When power fails, a sprung pin must catch this disc and so lock a motor shaft turning at up to 3,025 rpm. The disc sits on a 37 mm shaft seat between two friction washers of 49 mm outside diameter, which let it slip at 1.4 N m. The pin stands parallel to the shaft at a radius of 32.6 mm. It is 8 mm thick with a 2.5 mm neck; released, the neck is beside the disc, and the thick part waits 0.5 mm below the disc's lower face. It rises 2 mm in about 2.5 ms. A fixed wall of 64 mm bore surrounds the disc. The run is 6,000 a year, in a dry housing.

The pin needs 2.5 ms, and the shaft turns 18.15° per millisecond, so a gap must stay open for at least 46°. A 10 mm tooth and the pin together block about 32°. Four teeth leave 58°, or 3.2 ms; five would leave 40°, or 2.2 ms, and the pin would strike a tooth.

At 62 mm across, the teeth clear the pin's neck by 0.35 mm and overlap its thick part by 2.4 mm. The 51 mm root covers the whole friction face and stays 3.1 mm clear of the risen pin. The bore is 37.15 mm, so the disc can slip freely on its seat.

I blank it from 1.5 mm spring steel. That is as thick as the pin can pass in full: 2 mm of stroke less the 0.5 mm gap. The slip torque puts only 1.4 / 0.030 = 47 N on a tooth, but it is struck at speed, which suits a hard sheet. The outline's corners are rounded by 0.6 mm.

The model, in build123d:

```python
"""Large brake star."""

from math import cos, radians, sin
from types import SimpleNamespace
from build123d import *

SHOULDER_HEIGHT = 122
UPPER_ARM = 408
FOREARM = 376
ELBOW_STEP = 121.5
FOOT_TURN, LEAN, DROP, TOOL_TURN = 202, 10, 21, -25
MODULE = dict(
    name=("Large", "Small"),
    barrel=(119, 77), port=(118, 76), port_face=(68.5, 44.5), pitch=(140.5, 102.5), blend=(2, 5),
    mouth=(-60, -46.5), rim=(60, 27.5), rim_slant=(0, 17),
    cap=(120, 77), cap_top=(83, 59.5), cap_wall=(2.5, 2), cap_edge=(6, 4), cap_well=(9.5, 6.5),
    cavity=(110, 70), port_bore=(85, 56), port_room=(108, 56), port_back=(54, 40), sleeve=(94, 63),  # the cored rooms
    well=(64, 42), guard=(74, 51), pin_boss=(16, 12), window=(8, 8), spot_face=(10, 6.5),  # the ring wall round the brake
    spigot=(108, 68), spigot_length=(9.5, 9), seam_at=(5.5, 5.5), seam_screws=(12, 8), seam_first=(15, 22.5), key_way=(7.5, 0),
    skirt=(115, 74), web=(111, 70), track=(110.6, 69.6), boss=(62, 37), tube_grip=(8, 6), gap_ring=(2, 1.5),
    screw=(4, 3), seam_screw=(12, 8), gear_screw=(35, 25), output_screw=(16, 10), cap_screw=(8, 8),
    gear_face=(-54, -44), gear_length=(34, 23.5), gear=(110, 70), gear_circle=(102, 64), gear_screws=(12, 8),  # sizes 25 and 14
    spline=(85, 50), spline_length=(10, 6), output_circle=(77, 44), output_screws=(16, 8),
    flex=(61.4, 35), race=(88, 52), roller=(3, 2), ratio=(121, 101),
    cam_circle=(36, 18.5), cam_screws=(6, 4), cam_thread=(3, 2), cam_screw=(12, 8),
    carrier_plate=(4, 2.5), carrier_hub=(70, 46), retainer_circle=(62, 38), retainer_screws=(6, 4),
    front_bearing=((45, 55, 6), (25, 32, 4)), rear_bearing=((40, 50, 6), (20, 27, 4)),  # 6709, 6705; 6708, 6704
    preload_gap=(1.2, 1),  # for the rear bearing's wave washer; the stack strays -0.13 to +0.37
    preload_wave=((0.5, 4), (0.3, 3)), clutch_wave=((0.4, 4), (0.3, 3)),  # the wave washers' sheet and number of waves
    snap_ring=((43.9, 48.6), (24.2, 27.8)), tube_bearing=((25, 32, 4), (12, 18, 4)),  # 6705, 6701
    stator=(85, 55), stator_bore=(60, 36), stack=(18, 10), end_turn=(5, 3.5), lead_sleeve=(6, 4),
    shaft_bore=(29, 14), magnet_seat=(48, 26), star_seat=(37, 18), hub_seat=(35, 17),
    tube=(27, 13), tube_bore=(21, 8), tube_end=(25, 12), tube_thread=(24, 11),
    star=(62, 40), star_root=(51, 27), star_tooth=(10, 5), star_sheet=(1.5, 1.2),
    washer=(49, 26), shim=(47, 25), nut=(48, 26), nut_flats=(38, 19),  # the brake's slip clutch
    pin=(8, 6), pin_neck=(2.5, 2), pin_radius=(32.6, 21.3), pin_bore=(7.5, 4.8), solenoid=(14, 11),
    code_ring=(49, 29), code_bore=(40, 20), reader=((21.5, 31.5), (11.5, 20.5)), reader_holes=(29, 18), plate_ways=((60, 315), (30, 290)),
    stud_circle=(99, 58), studs=(4, 3), stud_first=(45, 60), stud_flats=(7, 5), top_stud=(18, 12),
    disc=(108, 68), board_hole=(19, 12), bundle=(4.6, 3.7), notch=(7, 5), bus_notch=(9, 7.5),
    motor_way=(90, 100), brake_way=(180, 140), speed_way=(250, 215), angle_way=(292, 265),  # where the leads rise
    free=(dict(J1=32, J2=39, J3=80, J4=40, J5=55, J6=50, J7=45), dict(J1=23, J2=28, J3=50, J4=36, J5=50, J6=40)),  # the wires' lengths behind these plugs
    sockets=(dict(J1=(32, 0), J2=(23, 318), J3=(45, 119), J4=(42, 180), J5=(42, 250), J6=(42, 292), J7=(21, 268)),  # radius and angle on the board
             dict(J1=(17, 0), J2=(17.5, 303), J3=(23.5, 100), J4=(22.5, 155), J5=(22.5, 215), J6=(22.5, 262))),
)
SEAL = 4
ENCODER_PLATE = 4
READER = 3
BOARD_STUD = 25
BOARD = 1.6
AIR_GAP = 1
RETAINER = 1.5
SEAL_SEAT = 3.5  # the motor's seal stands proud of the carrier, and so clear of the turning snap ring
EAR = 3.5
PLATE_PILOT = 1.5
STAR_TEETH = 4
CLUTCH_WASHER, CLUTCH_SHIM, CLUTCH_SPRING = 0.8, 0.3, 1.1  # the shim is picked from 0.1 to 0.5 to set the slip; the spring stays 0.7 from flat
PIN_STROKE = 2
HUB_PILOT = 2
HUB_THREAD = 3.2
RELIEF = 1
CODE_RING = 2
GLAND = 3
LOOSE = 0.15


def stacked(size):
    """One module's sizes, with the levels of its stack worked out from the output toward the cap."""
    m = SimpleNamespace(**{key: pair[size] for key, pair in MODULE.items()})
    m.skirt_end = m.port_face - m.pitch
    m.web_face = m.skirt_end + m.spigot_length + 0.5
    m.boss_face = m.gear_face - SEAL - 1 - m.tube_grip
    m.shaft_nose = m.gear_face + m.spline_length
    m.race_face = m.shaft_nose + 1
    m.cam_seat = m.shaft_nose - m.cam_screw + 2 * m.cam_thread
    m.gear_back = m.gear_face + m.gear_length
    m.shoulder = m.gear_back + m.carrier_plate
    m.seal_floor = m.gear_back + SEAL_SEAT
    m.front_at = m.gear_back + SEAL + 1
    m.carrier_end = m.front_at + m.front_bearing[2]
    m.gland_floor = m.mouth + m.gap_ring + GLAND
    m.core_floor = m.shoulder + 2 * m.screw + 6
    m.stack_at = m.carrier_end + RETAINER + 1 + m.end_turn
    m.stack_end = m.stack_at + m.stack
    m.rear_at = m.stack_end + m.end_turn + 1
    m.rear_end = m.rear_at + m.rear_bearing[2]
    m.rear_floor = m.rear_end + m.preload_gap
    m.deck = m.rear_at + 1.5 * m.rear_bearing[2]
    m.clutch_at = m.deck + 0.5
    m.star_at = m.clutch_at + CLUTCH_WASHER
    m.star_top = m.star_at + m.star_sheet
    m.spring_at = m.star_top + CLUTCH_WASHER
    m.shim_at = m.spring_at + CLUTCH_SPRING
    m.nut_face = m.shim_at + CLUTCH_SHIM
    m.nut_at = m.nut_face + HUB_PILOT
    m.shaft_end = m.nut_at + RELIEF + HUB_THREAD
    m.plate_at = m.shaft_end + 1
    m.ledge = m.plate_at - READER - AIR_GAP - CODE_RING
    m.guard_top = m.plate_at + PLATE_PILOT
    m.plate_top = m.plate_at + ENCODER_PLATE
    m.ring_at = m.plate_top + READER + AIR_GAP
    m.tube_top = m.ring_at + CODE_RING
    m.board_at = m.deck + BOARD_STUD
    m.board_top = m.board_at + BOARD
    m.stud_top = m.board_top + m.top_stud
    m.well_floor = m.stud_top + m.cap_wall
    m.sleeve_radius = (m.stator - m.lead_sleeve) / 2 - 0.2
    m.sleeve_top = m.deck + 2
    m.pin_floor = m.deck - m.pin_bore
    m.pin_tip = m.star_top + 0.7
    m.solenoid_nose = m.pin_tip + PIN_STROKE + 1
    m.ear = m.solenoid / 2 + EAR
    return m


LARGE, SMALL = stacked(0), stacked(1)
PLATE_THICK = 10
X, Y, Z = Vector(1, 0, 0), Vector(0, 1, 0), Vector(0, 0, 1)


def polar(radius, angle, z=0):
    return Vector(radius * cos(radians(angle)), radius * sin(radians(angle)), z)


def frame(origin, x, z):
    return Location(Plane(origin, x_dir=x, z_dir=z))


UP_ARM, OUT_ARM, OUT_TOOL = Z.rotate(Axis.Y, -LEAN), X.rotate(Axis.Y, DROP), polar(1, TOOL_TURN)
WAIST = Z * (PLATE_THICK + SHOULDER_HEIGHT)
SHOULDER = WAIST - Y * LARGE.pitch
ELBOW = SHOULDER + UP_ARM * UPPER_ARM
FORE_ROOT = ELBOW + Y * ELBOW_STEP
WRIST_1 = FORE_ROOT + OUT_ARM * FOREARM
WRIST_2 = WRIST_1 - Y * SMALL.pitch
WRIST_3 = WRIST_2 - Z * SMALL.pitch
AXES = [  # centre, way to the cap, way to the port, zero mark of the output
    (WAIST, Z, -Y, polar(1, FOOT_TURN)), (SHOULDER, -Y, UP_ARM, Z), (ELBOW, -Y, -UP_ARM, OUT_ARM),
    (WRIST_1, Y, -OUT_ARM, Z), (WRIST_2, Z, Y, -OUT_TOOL), (WRIST_3, -OUT_TOOL, Z, Z)]
CASES = [frame(centre, port, cap) for centre, cap, port, mark in AXES]
OUTPUTS = [frame(centre, mark, cap) for centre, cap, port, mark in AXES]
LARGE.cases, LARGE.outputs, SMALL.cases, SMALL.outputs = CASES[:3], OUTPUTS[:3], CASES[3:], OUTPUTS[3:]
LARGE.port_at, SMALL.port_at = (frame(X * m.port_face, Z, X) for m in (LARGE, SMALL))
m = LARGE

with BuildPart() as piece:
    with BuildSketch() as outline:
        Circle(m.star_root / 2)
        with PolarLocations(m.star / 2, STAR_TEETH):
            Rectangle(m.star / 2, m.star_tooth)
        Circle(m.star / 2, mode=Mode.INTERSECT)
        fillet([v for v in outline.vertices() if abs(v.Y) > 0.1], 0.6)
        Circle((m.star_seat + LOOSE) / 2, mode=Mode.SUBTRACT)
    extrude(amount=m.star_sheet)

result = piece.part
```
